- Job: closes the top of a spraying drone's centre body, ties its four arms together and carries the avionics.
- Datum: the aircraft's vertical centre line. Arms lie at 45, 135, 225 and 315°.
- Arm clamps below: M4 threads at radii 95 and 145, 22 to each side of every arm. A further M4 screw enters each arm from above at radius 95.
- Posts below: M3 threads at (±112, ±28) and (±44, ±140).
- On top: a flight controller 48 wide (x) by 73 at the centre, a receiver 45 x 26 at y = -128, and a 44 mm compass foot at y = 128.
- A hand must reach four plugs 21 below the plate, at radii 47 to 68 on the arm lines. Leads come up beside the controller.
- Room under the cover: |x| up to 130, |y| up to 190, |x| + |y| up to 225.
- Load: 2.4 kN in its plane across y = 0 at full thrust.
- Outdoors, damp. 300 a year.

The plate works as one flange of a deep box, so it needs area in its plane more than thickness. I laser-cut it from 2 mm 6061-T6 sheet and paint it. Every feature is a through cut.

The outline is an eight-sided 252 x 304 mm, which covers all the fixing points and stays inside the cover. Two hatches, 54 x 72 mm with 14 mm corner radii, sit at x = ±64. They give access to the plugs and let the leads up, and they leave a 74 mm strip in the middle for the 48 mm controller.

The weakest section crosses both hatches and two post holes near y = 28, and leaves about 142 mm of width. The load gives 2400 / (142 x 2) = 8.5 MPa there.

Holes are 4.5 mm for the M4 screws and 3.4 mm for the M3 screws. That play lets the plate settle on sixteen clamp threads and eight posts.

CAD program (FreeCAD, mm):

```python
"""Upper plate."""

import math

import FreeCAD as App
import Part
from FreeCAD import Vector

CLEAR = {3: 3.4, 4: 4.5, 5: 5.5}
ARM_ANGLES = (45, 135, 225, 315)
PLATE_T = 2
UPPER_PLAN = [(58, 152, 12), (126, 92, 10)]
HATCH_X, HATCH_W, HATCH_L = 64, 54, 72
CLAMP_AT = (95, 145)
CLAMP_SCREW_Y = 22
STANDOFFS = [(sx * x, sy * y) for x, y in ((112, 28), (44, 140)) for sx in (1, -1) for sy in (1, -1)]


def rounded(corners):
    """A plan through corners (x, y, radius)."""
    points = [Vector(x, y, 0) for x, y, radius in corners]
    arcs = []
    for i, (x, y, radius) in enumerate(corners):
        corner = points[i]
        back = (points[i - 1] - corner).normalize()
        ahead = (points[(i + 1) % len(points)] - corner).normalize()
        half_angle = back.getAngle(ahead) / 2
        setback = radius / math.tan(half_angle)
        middle = (back + ahead).normalize() * (radius / math.sin(half_angle) - radius)
        arcs.append((corner + back * setback, corner + middle, corner + ahead * setback))
    edges = []
    for i, arc in enumerate(arcs):
        edges.append(Part.Arc(*arc).toShape())
        edges.append(Part.LineSegment(arc[2], arcs[(i + 1) % len(arcs)][0]).toShape())
    return Part.Face(Part.Wire(edges))


def twofold(side):
    return [(x, -y, r) for x, y, r in side] + side[::-1]


def fourfold(quarter):
    half = twofold(quarter)
    return half + [(-x, y, r) for x, y, r in half[::-1]]


def on_arm(angle, r, across=0):
    """x and y of a point that lies r along an arm."""
    a = math.radians(angle)
    return (r * math.cos(a) - across * math.sin(a), r * math.sin(a) + across * math.cos(a))


CLAMP_SCREWS = {side: [on_arm(a, r, side * CLAMP_SCREW_Y) for a in ARM_ANGLES for r in CLAMP_AT] for side in (1, -1)}
LOCATING_SCREWS = [on_arm(a, CLAMP_AT[0]) for a in ARM_ANGLES]

plate = rounded(fourfold(UPPER_PLAN)).extrude(Vector(0, 0, PLATE_T))

cutters = []
hatch = rounded(fourfold([(HATCH_W / 2, HATCH_L / 2, 14)])).extrude(Vector(0, 0, PLATE_T))
for x in (HATCH_X, -HATCH_X):  # the motor plugs are reached through these
    cutters.append(hatch.translated(Vector(x, 0, 0)))
for x, y in CLAMP_SCREWS[1] + CLAMP_SCREWS[-1] + LOCATING_SCREWS:
    cutters.append(Part.makeCylinder(CLEAR[4] / 2, PLATE_T, Vector(x, y, 0)))
for x, y in STANDOFFS:
    cutters.append(Part.makeCylinder(CLEAR[3] / 2, PLATE_T, Vector(x, y, 0)))

result = plate.cut(cutters)
Part.show(result)
```
